The last gear in a toy robot's foot drive turns the wheel axle. It has to pass 0.11 N m when a child pushes the robot with the power off, and should have strength in hand for harder play: 0.3 N m when the child leans on the robot and pushes it.

Measured along the axle from the middle of the case:
- Axle: steel, 2.0 mm, knurled where this part sits. The part must turn with it.
- Pinion: 10 teeth, module 0.7, 20°, profile shift +0.25, on a parallel axis 11.0 mm away. It spans 1.25 to 5.8 mm.
- On the pinion's axis sits a larger wheel, 16 mm across, from -1.25 to 1.25 mm. It turns close past the axle. Pinion and wheel are one piece, with 0.2 mm of end play each way.
- The case has thrust faces at -6.0 and 6.0 mm, and this part keeps the axle centred between them.
- There is room for a radius of 8.4 mm.
- Ratio from pinion to axle: 2.1 to 1.
- About 160 rpm, greased; 200,000 a year.

The ratio gives 21 teeth of module 0.7, 16.1 mm across the tips. They run from 1.8 to 5.8 mm, so they use most of the pinion's free width and, with both gears centred, pass the larger wheel with 0.55 mm to spare. Each gear can float 0.2 mm toward the other, 0.4 mm together, which leaves 0.15 mm at worst. Teeth that started at 1.6 mm could overlap the wheel by 0.05 mm and rub on it. At 0.11 N m the mesh carries 0.11/0.00735 = 15 N over 4.0 mm of width. At 0.3 N m it carries 41 N. One tooth alone then bends under about 40 N, 0.89 mm above a root 1.30 mm thick: 6 × 40 × 0.89/(4.0 × 1.30²) = 32 MPa, about half of acetal's yield strength. The roots are fully rounded, because that is where teeth crack.

The larger wheel comes within 3.0 mm of the axle's centre, so the hub is slim, about 4.5 mm across. It runs on to -5.8 mm and so sits between both thrust faces with 0.2 mm at each end. That length also gives the 1.98 mm bore about 11 mm of grip on the knurl.

Acetal suits greased teeth and a press fit. The gear is injection moulded. A recess inside the rim leaves a 1.8 mm web and a rim of about the same thickness, so that it shrinks evenly and stays round.

The model, in CadQuery:

```python
"""Axle gear."""

import math
import cadquery as cq

DRAFT, RIB_DRAFT = 1.0, 0.6
LEAD_IN = 0.3
PRESS_D = 1.98
MODULE = 0.7
PRESSURE = 20
BACKLASH = 0.1
AXLE_TEETH = 21
GEAR_HALF = 5.8
AXLE_GEAR_FROM = 1.8  # clears the larger wheel when both gears float together
HUB_D = 4.4
GEAR_WEB, GEAR_RIM_D = 1.8, 9.4  # inside the axle gear's rim


def turned(profile):
    """A solid of revolution from points (radius, height)."""
    return cq.Workplane("XZ").polyline(profile).close().revolve(360, (0, 0), (0, 1))


def peg(d, z0, z1, draft=DRAFT):
    """A round of diameter d at z0 that narrows toward z1 by the draft."""
    return turned([(0, z0), (d / 2, z0), (d / 2 - abs(z1 - z0) * math.tan(math.radians(draft)), z1), (0, z1)])


def spur(module, teeth, thinned, z0, z1):
    """Involute teeth with fully rounded roots; the first one points along x."""
    pitch, angle, step = module * teeth / 2, math.radians(PRESSURE), 2 * math.pi / teeth
    base, tip, root = pitch * math.cos(angle), pitch + module, pitch - module * 1.25
    middle = (base + tip) / 2

    def involute(a):
        return math.tan(a) - a

    def half(r):
        return math.pi / 2 / teeth - thinned / (2 * pitch) + involute(angle) - involute(math.acos(base / r))

    def at(r, tooth, side=0):
        a = tooth * step + (side and side * half(r))
        return r * math.cos(a), r * math.sin(a)

    outline = cq.Workplane("XY", origin=(0, 0, z0)).moveTo(*at(base, 0, -1))
    for k in range(teeth):
        outline = (
            outline.threePointArc(at(middle, k, -1), at(tip, k, -1))
            .lineTo(*at(tip, k, 1))
            .threePointArc(at(middle, k, 1), at(base, k, 1))
            .threePointArc(at(root, k + 0.5), at(base, k + 1, -1))
        )
    return outline.close().extrude(z1 - z0)


def bore(d, z0, z1):
    """A bore with a lead-in at each end."""
    r = d / 2
    return turned([(0, z0), (r + LEAD_IN, z0), (r, z0 + LEAD_IN), (r, z1 - LEAD_IN), (r + LEAD_IN, z1), (0, z1)])


result = (
    spur(MODULE, AXLE_TEETH, BACKLASH / 2, AXLE_GEAR_FROM, GEAR_HALF)
    .cut(peg(GEAR_RIM_D, AXLE_GEAR_FROM, GEAR_HALF - GEAR_WEB))
    .union(peg(HUB_D + 0.3, GEAR_HALF, -GEAR_HALF, RIB_DRAFT))
    .cut(bore(PRESS_D, -GEAR_HALF, GEAR_HALF))
)
```
